A motor hub drives the oval plug of a strain wave gear, but their axes may lie 0.3 mm apart. This part passes the turning on between them. Positions are back from the plug's rear face.

- Plug: two opposite slots, 4 mm wide and 2 deep, from its 15.6 mm bore out to 12.3 mm radius.
- Hub: a 15 mm neck passes through. Its flange, 22 mm across, starts at 2.35 mm and has two opposite slots 4 mm wide and 2 deep, at right angles to the plug's.
- Torque up to 1.3 N·m, speed up to 8,500 r/min.
- Play of at most 0.7 degrees in all.
- The bearing's cage, 29.45 mm inside and 33.65 outside, ends 0.2 mm in front of the plug's rear face. It must not back out by more than 1 mm.
- 10,000 a year, running in grease.

Two crossed slides make an Oldham coupling: a ring with a pair of lugs on each face, at right angles. At this volume I press it from steel powder and sinter it. The lugs run right into the 15.7 mm bore, so the punches have no thin webs there.

The flanks are then ground to 3.96 mm. That is 0.04 of play at about 10 mm radius, or 0.23 degrees for each pair and 0.46 in all. The lugs are 1.8 mm high, less than the slots' depth, and reach 10.9 mm radius. At full torque each carries about 1,300/(2 × 9) = 72 N. Lead-ins of 0.5 mm help them into the slots.

The body is 2.1 mm thick, which leaves 0.25 of end play. Around it runs a flange 31.5 mm across and 1.5 thick. It overlaps the cage by 1 mm and stands 0.5 behind it.

The model, in FreeCAD:

```python
"""Coupling ring. z = 0 is the plug's rear face, and z points forward, into the plug."""

import FreeCAD as App
import Part
from FreeCAD import Vector

SLOT_W = 4
LUG_PLAY = 0.04
LUG_H = 1.8
LUG_OUTER_R = 10.9  # the lugs run from here into the bore
LUG_EDGE = 0.5  # lead-in on the flanks, more than the float
PUNCH_LAND = 0.15  # the flat in which a pressed chamfer ends
LUG_CORNER_R = 0.8
COUPLING_D = 22.4
COUPLING_BORE = 15.7
COUPLING_T = 2.1
GUARD_D = 31.5  # the coupling ring's flange keeps the cage in
GUARD_T = 1.5
EDGE = 0.3  # lead-in on bores and spigots

X, Z = Vector(1, 0, 0), Vector(0, 0, 1)


def lug_bar(stock=0):
    """Plan of the two front lugs, on the y axis, before the bore parts them."""
    x, y, r = (SLOT_W - LUG_PLAY) / 2 + stock, LUG_OUTER_R, LUG_CORNER_R
    cx, cy = x - r, y - r
    return Part.Face(Part.Wire([
        Part.makeLine(Vector(x, -cy, 0), Vector(x, cy, 0)),
        Part.makeCircle(r, Vector(cx, cy, 0), Z, 0, 90),
        Part.makeLine(Vector(cx, y, 0), Vector(-cx, y, 0)),
        Part.makeCircle(r, Vector(-cx, cy, 0), Z, 90, 180),
        Part.makeLine(Vector(-x, cy, 0), Vector(-x, -cy, 0)),
        Part.makeCircle(r, Vector(-cx, -cy, 0), Z, 180, 270),
        Part.makeLine(Vector(-cx, -y, 0), Vector(cx, -y, 0)),
        Part.makeCircle(r, Vector(cx, -cy, 0), Z, 270, 360),
    ]))


def polygon_xz(points, y=0):
    """Face with the given (x, z) corners."""
    corners = [Vector(x, y, z) for x, z in points]
    return Part.Face(Part.makePolygon(corners + corners[:1]))


lug_stock = 0

step, flank = (COUPLING_T - GUARD_T) / 2, (SLOT_W - LUG_PLAY) / 2
land = COUPLING_BORE / 2 + PUNCH_LAND

lugs = lug_bar(lug_stock).translated(Vector(0, 0, -EDGE)).extrude(Vector(0, 0, EDGE + LUG_H))
# Lead-ins on the flanks, and at the bore
lead_in = polygon_xz([(flank - LUG_EDGE, LUG_H), (flank, LUG_H - LUG_EDGE), (SLOT_W, LUG_H - LUG_EDGE), (SLOT_W, LUG_H)],
                     -COUPLING_D).extrude(Vector(0, 2 * COUPLING_D, 0))
lugs = lugs.cut([lead_in, lead_in.mirror(Vector(0, 0, 0), X)])
lugs = lugs.cut(Part.makeCone(land, land + EDGE, EDGE, Vector(0, 0, LUG_H - EDGE)))

ring = polygon_xz([(0, 0), (0, -COUPLING_T), (COUPLING_D / 2, -COUPLING_T),
                   (COUPLING_D / 2 + step, step - COUPLING_T), (GUARD_D / 2, step - COUPLING_T), (GUARD_D / 2, -step),
                   (COUPLING_D / 2 + step, -step), (COUPLING_D / 2, 0)]).revolve(Vector(0, 0, 0), Z, 360)
# The bore's lead-in, with the seam of the cone under a lug
recess = Part.makeCone(land, land + EDGE, EDGE, Vector(0, 0, -EDGE)).rotated(Vector(0, 0, 0), Z, 90)
# The rear pair of lugs is the front pair turned over, at right angles to it
rear = App.Placement(Vector(0, 0, -COUPLING_T), App.Rotation(X, 180) * App.Rotation(Z, 90)).toMatrix()
ring = ring.cut([recess, recess.transformed(rear)])
ring = ring.fuse([lugs, lugs.transformed(rear)])
ring = ring.cut(Part.makeCylinder(COUPLING_BORE / 2, 2 * COUPLING_D, Vector(0, 0, -COUPLING_D)))

result = ring.removeSplitter()
Part.show(result)
```
